This plate is the floor of the round pedestal under a table-top robot, and ties the standing figure to it. Datum: pedestal centre, y to the rear, mm.

- Plastic drum: a recess 260.8 across, with a ledge from radius 114 outward. Six M4 inserts sit in it on radius 122, the first on the x axis. A key 3 wide reaches in to y = -127.4.
- Figure: four M6 bolts from below at (±48.5, ±17.5), each with a 12 mm spacer tube on top. A push on the screen puts 71 N into a bolt.
- Service hatch underneath: 128 x 68, centred at (0, 64), with M3 screws at 116 x 44 centres that need a thread here. Its 70 x 44 circuit board and a cable at x = -43 must pass through.
- Eight 20 mm adhesive feet on radius 119, the first at 22.5 degrees.

Dry rooms only. 1,000 a year.

Everything here lies in one plane, so this is a flat laser-cut disc of S235 steel, zinc plated. The thickness is 3 mm: the hatch screws then get six turns of M3 thread in the plate itself, and no nuts are needed.

The disc is 260 mm across, which leaves 0.4 mm all round in the recess. Six 4.8 mm holes take the drum's screws and four 7 mm holes the figure's bolts. Both are coarse clearance holes, because a moulded drum and a welded figure meet here. A notch 3.6 mm wide fits over the key, so the plate goes in only one way round.

The service opening is 104 x 54 mm. It passes the board and the cable beside it, and still leaves the hatch 12 mm of overlap at its ends and 7 mm along its sides. The feet stand on plain steel, clear of every hole.

CAD program (build123d, mm):

```python
"""Base plate."""

import math
from build123d import *

PLAY = 0.3
KEY = 3
BASE_D = 260
BASE_T = 3
BASE_SCREW_R = 122
POWER_Y = 64
HATCH_WINDOW = (104, 54)
HATCH_SCREWS = (116, 44)
LEG_X = 48.5
SOLE_BOLTS = 35
CLEAR = {2.2: 2.6, 2.9: 3.6, 3: 3.6, 4: 4.8, 5: 5.8, 6: 7}  # ISO 273, coarse


def grid(size, y=0):
    return [(i * size[0] / 2, y + j * size[1] / 2) for i in (1, -1) for j in (1, -1)]


def ring_of(radius, count, start=0):
    return [(radius * math.cos(a), radius * math.sin(a)) for a in (math.radians(start + 360 * k / count) for k in range(count))]


SOLE_BOLT_SPOTS = grid((2 * LEG_X, SOLE_BOLTS))
BASE_SCREW_SPOTS = ring_of(BASE_SCREW_R, 6)
HATCH_SCREW_SPOTS = grid(HATCH_SCREWS, POWER_Y)

with BuildPart() as plate:
    with BuildSketch():
        Circle(BASE_D / 2)
        for d, spots in ((CLEAR[4], BASE_SCREW_SPOTS), (CLEAR[6], SOLE_BOLT_SPOTS), (3, HATCH_SCREW_SPOTS)):
            with Locations(spots):
                Circle(d / 2, mode=Mode.SUBTRACT)
        with Locations((0, POWER_Y)):
            RectangleRounded(*HATCH_WINDOW, 4, mode=Mode.SUBTRACT)
        with Locations((0, -BASE_D / 2)):  # the notch for the drum's key
            RectangleRounded(KEY + 2 * PLAY, 2 * (KEY + PLAY), 0.6, mode=Mode.SUBTRACT)
    extrude(amount=BASE_T)

result = plate.part
```
